If the bronze lift nut of a seat column wears through, this part must catch the seat. Until then it should carry nothing and simply travel along the same Tr20x4 screw.

Datum: the lift nut's lower face. Four M4 socket heads hang from it, 7 across and 4 high, on radius 18. A driver must still reach them from below with this part in place, and the screws must pass. The surrounding pocket is 45 across and ends 15.5 below the datum. In the seat's lowest position the screw's full thread begins 10 below the datum.

The lift nut's thread is about 1.9 thick at its pitch line, and it sinks towards this part as it wears. The caught load is 1,500 N, with 3,300 N if the motor stalls. The screw is greased. Plan for 300 pieces a year.

This nut waits for years and then works briefly, so strength counts for more than running quality. I turn and thread it from C45 bar.

It stands 1.5 below the lift nut as drawn, and 1 to 2 as the flutes line up. Beyond 1.9, though, the bronze at the pitch line is gone before this nut takes over. The flutes line up every quarter turn, or 1 mm, so a nut that stands more than 1.8 off must be turned a quarter closer. The gap is then 0.8 to 1.8, and it takes over before the worn thread is gone.

Four flutes of 7.2 are milled in the rim on radius 18. The 7 mm screw heads reach 2.5 into them, which makes the nut turn with the slide without any fixing of its own. Because the flutes run right through, screws and driver also pass. At 36 across, 4.1 mm of steel stays between flute and thread root.

The length of 12 fits the pocket with 2 to spare. It gives two and a half threads, or about 1.9 in the lowest position: 1,500 / 212 mm² = 7 MPa there, and 16 at a stall. That suits an emergency, not daily running.

CAD program (build123d, mm):

```python
"""Safety nut. It follows without load, kept from turning by the heads of the nut's screws; a worn-out lift nut sinks onto it.

Its own lower face lies at z = 0, and the lift nut's lower face at z = 13.5. Names in _AT are stations along the screw,
with the seat at its lowest; the lift nut's lower face stands at 37.5 there."""

from math import ceil, cos, hypot, radians, sin, tan
from build123d import *

EDGE = 0.3
THRUST_H = 9
THRUST_AT = -7
HUB_AT = THRUST_AT + THRUST_H
HUB_L = 11
LINING_T = 1.5
PLATE_AT, PLATE_T = HUB_AT + HUB_L + LINING_T, 4
SCREW_LEAD = 4
TR_ROOT_GAP, TR_ANGLE = 1.4, 30
SHOULDER_AT = PLATE_AT + PLATE_T
SHOULDER_L = 2
RUNOUT_AT = SHOULDER_AT + SHOULDER_L
FOOT_BUFFER_T = 8
FOOT_BUFFER_AT = 14
CARRIER_AT = FOOT_BUFFER_AT + FOOT_BUFFER_T
SAFETY_AT, SAFETY_D, SAFETY_L = CARRIER_AT + 2, 36, 12
SAFETY_FLUTE_D = 7.2
NUT_BORE = 16
NUT_ROOT_D = 20.5
NUT_SCREW_R = 18


def polar(radius, angle, centre=(0, 0)):
    return centre[0] + radius * cos(radians(angle)), centre[1] + radius * sin(radians(angle))


NUT_HOLES = [polar(NUT_SCREW_R, 45 + n * 90) for n in range(4)]


def chamfered(corners):
    """A turned contour as (diameter, z) points, from corners (diameter, z) or (diameter, z, chamfer)."""
    points = []
    for n, (d, z, *size) in enumerate(corners):
        if not size:
            points.append((d, z))
            continue
        for other_d, other_z, *_ in (corners[n - 1], corners[(n + 1) % len(corners)]):
            share = size[0] / hypot((other_d - d) / 2, other_z - z)
            points.append((d + (other_d - d) * share, z + (other_z - z) * share))
    return points


def half_section(corners):
    """The sketch that is revolved about z."""
    with BuildSketch(Plane.XZ) as section:
        Polygon(*[(d / 2, z) for d, z in chamfered(corners)], align=None)
    return section.sketch


def helical_groove(root_d, crest_d, root_gap, angle, lead, start, turns):
    """The turns of a right-handed groove with straight flanks, whose middle crosses +x at z = start."""
    over_d = crest_d + (0.4 if crest_d > root_d else -0.4)
    half_mouth = root_gap / 2 + abs(over_d - root_d) / 2 * tan(radians(angle / 2))
    with BuildPart() as turn:
        with BuildLine() as path:
            Helix(lead, lead, root_d / 2)
        sweep(half_section([(root_d, -root_gap / 2), (over_d, -half_mouth), (over_d, half_mouth), (root_d, root_gap / 2)]), path.line, is_frenet=True)
    return [Pos(0, 0, start + n * lead) * turn.part for n in range(turns)]


def nut_phase(at):
    """Where, below a nut whose foot stands at that station, the crest of the screw's thread crosses +x."""
    return (RUNOUT_AT + SCREW_LEAD / 2 - at) % SCREW_LEAD - SCREW_LEAD


def nut_groove(at, length):
    start = nut_phase(at)
    return helical_groove(NUT_ROOT_D, NUT_BORE, TR_ROOT_GAP, TR_ANGLE, SCREW_LEAD, start, ceil((length - start) / SCREW_LEAD + 0.5))


SAFETY_OUTSIDE = [(SAFETY_D, SAFETY_L, EDGE), (SAFETY_D, 0, EDGE)]
SAFETY_INSIDE = [(NUT_BORE, 0, 1), (NUT_BORE, SAFETY_L, 1)]

with BuildPart() as nut:
    revolve(half_section(SAFETY_OUTSIDE + SAFETY_INSIDE), Axis.Z)
    with Locations(*NUT_HOLES):
        Hole(SAFETY_FLUTE_D / 2)
    add(nut_groove(SAFETY_AT, SAFETY_L), mode=Mode.SUBTRACT, clean=False)

result = nut.part
```
